Background: a T handle locks a small door by a quarter turn. A cam on its spindle swings behind a fixed strike and pulls the door shut.

All distances are from the spindle's axis, in mm.

- Spindle: its end is 6 square and 2.8 long, with an M4 thread in it for a screw and a 9 mm washer.
- Strike: an upright edge, 20.5 to 22.5 out. The cam slides down a ramp on it that rises 2.5 over 8.
- Unlocked, the cam points up, and must pass the strike as the door swings open.
- Locked, it points at the side wall of the box, 40.5 out.
- The handle is turned with about 0.5 N m.
- Chemical vapour may leak into the box.
- We build 30 doors a year.

The ramp turns a light twist into a strong pull: 0.5 N m / 21.5 mm = 23 N along the strike becomes 23 / (2.5 / 8) = 74 N on the cam, if friction is left out. This bends the cam most beside its square hole, where 11.8 of its 18 width is left. There the stress is 74 N x 18.4 mm / 17.7 mm³ = 77 MPa, which 3 mm stainless steel 304 bears easily.

Stainless steel also needs no paint, which the ramp would soon rub off. The laser cuts outline and hole from sheet, and tumbling takes the burr off the sliding edges.

The cam reaches 30 from the axis. That is 7.5 past the strike and 10.5 short of the wall. Upright, it is only 9 wide to each side, so it passes the strike freely.

The hole is 6.2 square for the spindle's 6. As the cam is 0.2 thicker than the square is long, the screw clamps the cam itself and it cannot rattle.

CAD program (FreeCAD, mm):

```python
"""Latch cam."""

import FreeCAD as App
import Part
from FreeCAD import Vector

CAM_REACH = 30
CAM_W = 18
CAM_R = 8
CAM_T = 3
CAM_SQUARE = 6.2

cam = Part.makeBox(CAM_REACH + CAM_W / 2, CAM_W, CAM_T, Vector(-CAM_W / 2, -CAM_W / 2, 0))
corners = [e for e in cam.Edges if abs(e.CenterOfMass.z - CAM_T / 2) < 1e-6]
cam = cam.makeFillet(CAM_R, corners)

square = Part.makeBox(CAM_SQUARE, CAM_SQUARE, CAM_T + 2, Vector(-CAM_SQUARE / 2, -CAM_SQUARE / 2, -1))

result = cam.cut(square)
Part.show(result)
```
